Design the pin for the pivots of a chair's seat lift. It goes in from the outside of a 6 mm steel plate with a 16 mm hole. Counting from the plate's outer face, the bearing starts at 6.8 mm and ends at 56.8 mm. It consists of two bronze bushes of 16 mm bore, each 20 mm long, with 24 mm flanges at the outer ends. The plate pushes across the pin with up to 5 kN while the bushes hold it, and the joint swings slowly through some 36°. The pin must not work its way out in years of use, yet a service engineer has to be able to remove it. Outside the plate, a frame tube passes 27 mm from the pin's axis. Each chair has eight such pivots, which makes 2,400 pins a year.

Bending decides the steel. The middle of the plate is 14 mm from the middle of the nearer bush, so 5 kN gives 69 N m, and a 15.9 mm pin sees about 175 MPa. C45 bar carries that. The 0.1 mm under nominal is the running play; it comes off the pin, so the bushes stay standard.

A head 21 mm across and 3 mm thick stops the pin at the plate and keeps well clear of the frame tube. At the other end an E-clip holds it and comes off with a screwdriver. Its groove, 12 mm in diameter, starts 57.6 mm from the head. That is 0.8 mm past the last flange, so the joint cannot be pinched, and the groove lies outside the part that bends. Another 4 mm of pin behind the groove backs up the clip.

The pin is turned in one piece, with a 0.8 mm chamfer at its tip to lead it through the bushes, and then blackened.

CAD program (CadQuery, mm):

```python
"""Lift pin."""

import cadquery as cq

PLATE = 6
PIN = 10
LIFT_PIN = 16
PLAY = 0.1
END_PLAY = 0.8  # on each side, between two weldments
HEAD, PIN_TAIL, CHAMFER, PIN_HEADS = 3, 4, 0.8, {PIN: 16, LIFT_PIN: 21}
CLIPS = {PIN: (8, 16, 1), LIFT_PIN: (12, 23, 1.3)}  # DIN 6799: groove, outside, thickness
BOSS_L = 46
BOSS_FLANGE = 2
LIFT_GRIP = PLATE + BOSS_L + 2 * (BOSS_FLANGE + END_PLAY)
d = LIFT_PIN
grip = LIFT_GRIP

groove, _, clip = CLIPS[d]
piece = (
    cq.Workplane("XY")
    .circle((d - PLAY) / 2)
    .extrude(-(grip + clip + PIN_TAIL))
    .union(cq.Workplane("XY").circle(PIN_HEADS[d] / 2).extrude(HEAD))
    .faces("<Z or >Z")
    .edges()
    .chamfer(CHAMFER)
)
ring = (
    cq.Workplane("XY", origin=(0, 0, -grip))
    .circle(d)
    .circle(groove / 2)
    .extrude(-clip - 0.05)
)

result = piece.cut(ring)
```
